A small motor's front bearing needs an adjustable stop, set once at assembly from outside, with the shaft already in place. Turning the stop loads a spring behind the other bearing. Depths count rearward from the mounting face.

1. The housing has an M14 x 0.5 thread from 0.6 mm in front of the face to 2.0 mm behind it. In front of the thread is a Ø20.7 recess, from 1.5 to 0.6 mm in front of the face. Behind the thread is a Ø14.2 relief, from 2.0 to 3.2 mm.
2. The bearing's outer ring has its face at 2.2 mm, flat from Ø11.2 to Ø12.7. The inner ring and shield must not be touched.
3. The shaft is Ø6, turns, and stands 15 mm out.
4. Adjustment: 0.6 mm either way, settable to a few hundredths of a millimetre.
5. Thrust: 26 N forward.
6. Nothing may stand more than 4.5 mm in front of the face at any setting.
7. Keep dust out of the recess and away from the bearing as far as a plain gap can.

Apart from the key notches everything here is round, so it is turned from 6061-T6 bar.

The thread ends at 2.2 mm, where its face bears on the outer ring. Inside Ø11 that face is cut 0.5 mm back, clear of the shield and inner ring. About four threads engage, and nearly three with the ring fully in, ample for 26 N. One turn is 0.5 mm, so 0.05 mm is 36°, easy to set by hand. Thread lock holds it.

A Ø20.6 flange, 0.6 mm thick, covers the housing's recess with 0.05 mm round it, and has 0.6 mm behind it for adjustment. Fully out, it stands 0.3 mm in front of the recess, and dust protection is weaker there. The hole for the shaft is Ø7, a gap of 0.5 mm.

The key has to pass over the shaft, so it is a tube. It enters a Ø9.2 recess, 1.4 mm deep, and drives two notches, 2 mm wide, in its floor. The Ø17 boss round that recess reaches 3.2 mm in front of the face, or 3.8 mm fully out.

The model, in FreeCAD:

```python
"""Preload nut. Bears on the front outer ring, and so sets the wave washer's height behind the rear one."""

import FreeCAD as App
import Part
from FreeCAD import Vector

LEAD_IN = 0.3
ROTOR_FRONT = 8.3
COLLAR_L = 1.1
BEARING_W = 5
FRONT_BEARING = ROTOR_FRONT - COLLAR_L - BEARING_W
BOSS_D, BOSS_H = 17, 3.2
NUT_D, NUT_OUT = 20.6, 1.8
BEAD_D, BEAD_H = 19, 0.2
RECESS_D, RECESS_DEPTH = 9.2, 1.4
DUST_GAP_D = 7
NUT_THREAD = 14
THREAD_RELIEF = 1.2
NUT_NECK_D = 13.2
NUT_CLEAR_D, NUT_CLEAR_DEPTH = 11, 0.5  # clears the bearing's inner ring and shield
NUT_T = 0.6
KEY_W, KEY_SPAN, KEY_DEPTH = 2, 9.1, 1.2  # two notches in the recess's floor, for a tube key over the shaft


def slot(span, width, z):
    r = width / 2
    x = span / 2 - r
    return Part.Face(Part.Wire([
        Part.LineSegment(Vector(-x, -r, z), Vector(x, -r, z)).toShape(),
        Part.Arc(Vector(x, -r, z), Vector(x + r, 0, z), Vector(x, r, z)).toShape(),
        Part.LineSegment(Vector(x, r, z), Vector(-x, r, z)).toShape(),
        Part.Arc(Vector(-x, r, z), Vector(-x - r, 0, z), Vector(-x, -r, z)).toShape()]))


face, back, end = -NUT_OUT, NUT_T - NUT_OUT, FRONT_BEARING
points = [Vector(d / 2, 0, z) for d, z in (
    (RECESS_D, -BOSS_H), (BOSS_D - 2 * LEAD_IN, -BOSS_H), (BOSS_D, LEAD_IN - BOSS_H), (BOSS_D, face - BEAD_H),
    (BEAD_D - 2 * BEAD_H, face - BEAD_H), (BEAD_D, face), (NUT_D, face), (NUT_D, back),
    (NUT_NECK_D, back), (NUT_NECK_D, back + THREAD_RELIEF), (NUT_THREAD, back + THREAD_RELIEF),
    (NUT_THREAD, end - LEAD_IN), (NUT_THREAD - 2 * LEAD_IN, end), (NUT_CLEAR_D, end), (NUT_CLEAR_D, end - NUT_CLEAR_DEPTH),
    (DUST_GAP_D, end - NUT_CLEAR_DEPTH), (DUST_GAP_D, RECESS_DEPTH - BOSS_H), (RECESS_D, RECESS_DEPTH - BOSS_H))]
profile = Part.Face(Part.makePolygon(points + points[:1]))
nut = profile.revolve(Vector(0, 0, 0), Vector(0, 0, 1), 360)
key = slot(KEY_SPAN, KEY_W, RECESS_DEPTH - BOSS_H).extrude(Vector(0, 0, KEY_DEPTH))

result = nut.cut(key)
Part.show(result)
```
